- Clamps a round camera housing to the flat of a thin plastic nose shell from the inside, where no spanner reaches.
- Datum: the shell's inner face, on the housing's axis.
- The housing's body, 180 mm across, passes through the shell and through this part.
- The opening in the shell is about 184 × 195 mm and, at the datum, lies 5 mm off the axis lengthwise. The inner flat ends at a radius of 113 mm.
- Four M5 screws come from outside on a 205 mm circle, at 45 degrees to the vehicle's centre plane, and reach 7.6 mm past the datum.
- Load: the housing weighs about 4 kg in air and hangs nose-down. Flooded with sea water.
- 12 a year.

Loose nuts can't be held behind the shell, so one ring carries all four threads and spreads their pull over the plastic. It runs from 182 to 220 mm across. That clears the housing by 1 mm all round, stays 3 mm inside the end of the flat, and still bears on 7 mm of shell where the opening reaches furthest.

The ring is laser cut from 6.35 mm 5052 sheet and tapped. That thickness gives an M5 thread 1.27 diameters of grip, and the screws come right through it with about 1 mm to spare. The load is small: 4 kg over four screws is 10 N each.

Flat sheet with plain tapped holes needs no turning, and the ring can go in either way up.

The model, in CadQuery:

```python
"""Backing ring."""

import cadquery as cq

CAN_R = 90
CAN_FLANGE_R = 110
DOME_SCREW_R = 102.5
BACKING_T = 6.35

result = (
    cq.Workplane("XY")
    .circle(CAN_FLANGE_R)
    .circle(CAN_R + 1)
    .extrude(-BACKING_T)
    .cut(
        cq.Workplane("XY", origin=(0, 0, 0.5))
        .polarArray(DOME_SCREW_R, 45, 360, 4)
        .circle(5 / 2)
        .extrude(-(BACKING_T + 1.5))
    )
)
```
